Spliced fibres lie in a shallow tray 160 x 106 mm and 8 high, and need a lid that shows them, opens by hand and keeps 0.9 mm fibres from creeping over the walls. From the tray's centre and top edge: the long walls are 1.5 thick with outer faces at ±53, and have 8 mm notches under them at ±50 along their length, where the wall's underside lies 6.5 down. Hold-down fingers 8 wide stand inside those walls at ±20. An M4 stud rises 40 in front of the centre, and a 3 mm pin 21 to its left. A nut clamps the lid at the stud. 4,000 a year, indoors, up to 70 °C.

Seeing the splices calls for a clear plastic, and the catches for a tough one, so it is moulded in polycarbonate, 1.5 thick.

Four catches, 12 wide and 1.3 thick, hang outside the long walls. Their barbs overlap the walls by 0.4 and lie 0.1 below their undersides. Springing 0.4 over 6.6 of length strains them by 1.5 x 1.3 x 0.4 / 6.6² = 1.8%, which polycarbonate takes. A window through the plate above each barb lets mould steel form its upper face, so no slides are needed.

Between the fingers, a rib 28 long and 1.2 deep runs 0.1 inside each wall, too close for a 0.9 fibre to slip between.

The stud has a 4.5 hole. The pin's is a slot, 5.5 x 3.5, which takes up error in the distance between them.

The part in FreeCAD (millimetres):

```python
"""Cassette cover."""

import math

import FreeCAD as App
import Part
from FreeCAD import Vector

STUD_Y = 130
STUD_D = 4
PIN_X = -21
PIN_D = 3
CASSETTE = (160, 106)
CASSETTE_H = 8
CASSETTE_Y = 170
WALL = 1.5
STUD_HOLE, PIN_SLOT = STUD_D + 0.5, (PIN_D + 2.5, PIN_D + 0.5)
FINGER = (8, 6)
FINGER_X = 20
CATCH_AT, CATCH_W, CATCH_T, CATCH_BARB = 50, 12, 1.3, (6, 0.5)
# Where the catches pass the cassette's side walls
CATCH_Y = CASSETTE[1] / 2 + 0.1


def block(x, y, z, length, width, height):
    """A box centred on x and y that stands on z."""
    return Part.makeBox(length, width, height, Vector(x - length / 2, y - width / 2, z))


def tapered_block(x, y, z, length, width, depth, taper):
    """A block centred on x and y that hangs from z and narrows downwards."""
    a, b = length / 2, width / 2
    inset = depth * math.tan(math.radians(taper))
    wedge = Part.makeWedge(
        -a, 0, -b, -b + inset, -a + inset,
        a, depth, b, b - inset, a - inset,
    )
    wedge.rotate(Vector(0, 0, 0), Vector(1, 0, 0), -90)
    wedge.translate(Vector(x, y, z))
    return wedge


def cover_windows():
    """The windows through which the catches' barbs are moulded."""
    y = CATCH_Y + 0.1 - 1.4 / 2
    return [
        tapered_block(sx * CATCH_AT, sy * y, WALL, CATCH_BARB[0] + 1, 1.4, CASSETTE_H + 0.1, 0.6)
        for sx in (-1, 1)
        for sy in (-1, 1)
    ]


(barb_w, barb), tip = CATCH_BARB, 0.1 - CASSETTE_H

# A hole for the stud, and a slot that takes up the error in the pin's place
cover = block(0, 0, 0, CASSETTE[0], CASSETTE[1], WALL)
corners = [e for e in cover.Edges if abs(e.tangentAt(e.FirstParameter).z) > 0.9]
cover = cover.makeFillet(4, corners)
hole_y = STUD_Y - CASSETTE_Y
stud_hole = Part.makeCylinder(STUD_HOLE / 2, WALL, Vector(0, hole_y, 0))
r = PIN_SLOT[1] / 2
x1 = PIN_X - PIN_SLOT[0] / 2 + r
x2 = PIN_X + PIN_SLOT[0] / 2 - r
a, b = Vector(x1, hole_y - r, 0), Vector(x2, hole_y - r, 0)
c, d = Vector(x2, hole_y + r, 0), Vector(x1, hole_y + r, 0)
slot = Part.Wire([
    Part.LineSegment(a, b).toShape(),
    Part.Arc(b, Vector(x2 + r, hole_y, 0), c).toShape(),
    Part.LineSegment(c, d).toShape(),
    Part.Arc(d, Vector(x1 - r, hole_y, 0), a).toShape(),
])
pin_slot = Part.Face(slot).extrude(Vector(0, 0, WALL))
cover = cover.cut(stud_hole).cut(pin_slot)
tabs = [
    block(sx * CATCH_AT, sy * CATCH_Y, 0, CATCH_W, 2 * CATCH_T, WALL)
    for sx in (-1, 1)
    for sy in (-1, 1)
]

# Ribs inside the side walls stop fibres creeping over them
rib_y = (CASSETTE[1] - 2 * WALL - 1.2) / 2
ribs = [block(0, sy * rib_y, -1.2, 2 * FINGER_X - FINGER[0] - 4, 1, 1.2) for sy in (-1, 1)]

# Four catches snap into notches under the side walls
catches = [
    tapered_block(sx * CATCH_AT, sy * (CATCH_Y + CATCH_T / 2), 0, CATCH_W, CATCH_T, -tip, 0.6)
    for sx in (-1, 1)
    for sy in (-1, 1)
]
profile = [(-barb, tip), (-0.1, tip), (barb, tip + 1), (barb, tip + WALL), (-barb, tip + WALL)]
points = [Vector(CATCH_AT - barb_w / 2, y - CATCH_Y, z) for y, z in profile]
barbs = [Part.Face(Part.makePolygon(points + points[:1])).extrude(Vector(barb_w, 0, 0))]
barbs += [s.mirror(Vector(0, 0, 0), Vector(1, 0, 0)) for s in barbs]
barbs += [s.mirror(Vector(0, 0, 0), Vector(0, 1, 0)) for s in barbs]

result = cover.multiFuse(tabs + ribs + catches + barbs).removeSplitter()
result = result.cut(cover_windows()).removeSplitter()
Part.show(result)
```
